Rabbits climb from a run into a raised house by a fixed sloping board. Take x = 0 and z = 0 at the house-side top edge of a 20 mm thick rail, x outward into the run. Widths are from the back post's inner edge.

- The top lies in a housing in that rail. The housing's floor starts at x = z = 0 and falls at 30°.
- Two 3.5 x 25 mm screws enter the rail square to the slope, 14 mm down it, at widths 30 and 126 mm.
- The foot stands on a level steel leg at z = -302 mm, from x = 523 to 553 mm, reaching 26 mm in from the back edge. A 2.5 x 10 mm screw comes up through the 2 mm leg at x = 528.8, width 16 mm.
- A tray passes below, its top at z = -326 mm.
- At least 140 mm wide; the entrance is 205 mm.
- Footing cleats are fixed on top with nails that enter 10 mm; the lowest row is 606 mm down the slope.
- Carries a 50 N animal. Damp; 5,000 a year.

A solid board this wide would cup in the damp, so I choose plywood, sawn, drilled and painted. At 12 mm it holds the cleat nails with 2 mm to spare, but only 1 mm at the lowest cleat, where the sawn foot leaves 11 mm of wood. At 156 mm wide, 50 N at midspan gives 50 × 523/4 ÷ (156 × 12²/6) = 1.7 MPa.

The board is 625 mm long to its tip. The foot is sawn level, 30° to the faces, and gives a flat 24 mm long that sits on the steel leg and stays above the tray.

That cut leaves a wedge, so the foot screw goes in near its thick end: the pilot is 8.7 mm deep where there is about 10.7 mm of wood. Two countersunk holes near the top take the rail screws, with their heads flush so that they do not catch claws.

CAD program (CadQuery, mm):

```python
"""Ramp, drawn lying flat: x runs down the slope from its top end, y from its front edge to its back edge, z up from its underside.

Fitted, it is tipped 30° about the y axis, which lies on the brief's x = z = 0; the brief's widths run from the back edge, y = RAMP_W.
"""

import cadquery as cq
from math import cos, radians, sin, tan

POST_W = 30
FRAME_T = 16
CLEAR = 4
SINK = 7
FINE_PILOT = 1.7
TIP = 0.7
RAMP_L, RAMP_W, RAMP_T, RAMP_SLOPE = 625, 156, 12, 30
RAMP_SCREWS = [(14, 30), (14, RAMP_W - 30)]
HEEL = RAMP_L - RAMP_T / tan(radians(RAMP_SLOPE))  # from here on its foot is cut level
BRACKET_T = 2
BRACKET_XS = (5.5, 24.5)
TOE_Y = -30
TOE_L = 10
FOOT_GAP = POST_W - FRAME_T  # between the ramp's back edge and the back rail, which carries the steel leg

slope = radians(RAMP_SLOPE)
RAMP_FOOT = cq.Plane(
    origin=(HEEL, RAMP_W + FOOT_GAP, 0),
    xDir=(cos(slope), 0, sin(slope)),
    normal=(-sin(slope), 0, cos(slope)),
)  # level with the heel, on the back rail's face

ramp = (
    cq.Workplane("XZ")
    .polyline([(0, 0), (HEEL, 0), (RAMP_L, RAMP_T), (0, RAMP_T)])
    .close()
    .extrude(-RAMP_W)
    .faces(">Z")
    .workplane(origin=(0, 0, RAMP_T))
    .pushPoints(RAMP_SCREWS)
    .cskHole(CLEAR, SINK, 90)
)

pilot = (
    cq.Workplane(RAMP_FOOT)
    .center(BRACKET_XS[0], TOE_Y)
    .circle(FINE_PILOT / 2)
    .extrude(TOE_L - BRACKET_T + TIP)
)

result = ramp.cut(pilot)
```
